We need the core of a small magnetic piston: the piece that threads through a row of ring magnets and steel washers and draws the two piston ends together on them.

Take the middle of the row as the datum. The row is 26 long, so its faces are at 13 either way, and its rings have 5.1 holes. Neighbouring washers have opposite polarity, and nothing in their holes may carry flux from one to the next. Each piston end lies on a face of the row. From that face it has a 5.0 pilot bore 1.4 deep, then an M4 × 0.5 thread down to 7.4. The pilots have to keep both ends in line.

The clamping force is 600 N. The air's thrust, up to 140 N, presses the piston ends onto the row and adds no pull. Yearly need: 3,000.

A plain steel rod would short the magnets, so this one is austenitic stainless 303, which also cuts a clean fine thread. It's sawn from bright bar, threaded at both ends and ground centreless to 4.96. That slips through the 5.1 rings and fits the 5.0 pilots with 0.04 of play.

The ground part reaches 1 mm past each face of the row. It enters the pilot but stops 0.4 short of its floor, so the piston ends always clamp on the rings and never on the rod. A relief of 3.3, 1 mm wide, lets the thread run out. It's the weakest section: 600 / 8.55 mm² = 70 MPa, which 303 carries easily.

The M4 × 0.5 thread ends 6.6 beyond the row, 0.8 before the tapped depth runs out. The whole rod is 39.2 long and alike at both ends, so it can't go in the wrong way round.

CAD program (build123d, mm):

```python
"""Connecting rod."""

from build123d import *

SLIP_PLAY = 0.04
EDGE = 0.3
SMALL_EDGE = 0.2
MAGNETS = 4
MAGNET_T, POLE_T = 4, 2
POLE_PITCH = MAGNET_T + POLE_T
STACK_L = MAGNETS * POLE_PITCH + POLE_T
ROD_SEAT_D = 5
ROD_D = ROD_SEAT_D - SLIP_PLAY
ROD_THREAD = 4
ROD_PILOT_L, ROD_END_L = 1, 6.6  # beyond the stack
ROD_RELIEF_D, ROD_RELIEF_W = 3.3, 1
BASE = (Align.CENTER, Align.CENTER, Align.MIN)


def round_step(d, z0, z1, mode=Mode.ADD):
    """A diameter about the z axis, from z0 up to z1."""
    with Locations((0, 0, z0)):
        Cylinder(d / 2, z1 - z0, align=BASE, mode=mode)


def rims(piece, *places):
    """The circular edges about the z axis at each (diameter, z)."""
    circles = piece.edges().filter_by(GeomType.CIRCLE)
    return [e for d, z in places for e in circles if abs(e.radius - d / 2) + (e.arc_center - Vector(0, 0, z)).length < 0.001]


shoulder, end = STACK_L / 2 + ROD_PILOT_L, STACK_L / 2 + ROD_END_L
with BuildPart() as rod:
    round_step(ROD_D, 0, shoulder)
    round_step(ROD_RELIEF_D, shoulder, shoulder + ROD_RELIEF_W)
    round_step(ROD_THREAD, shoulder + ROD_RELIEF_W, end)
    chamfer(rims(rod, (ROD_D, shoulder)), SMALL_EDGE)
    chamfer(rims(rod, (ROD_THREAD, end)), EDGE)
    mirror(about=Plane.XY)

result = rod.part
```
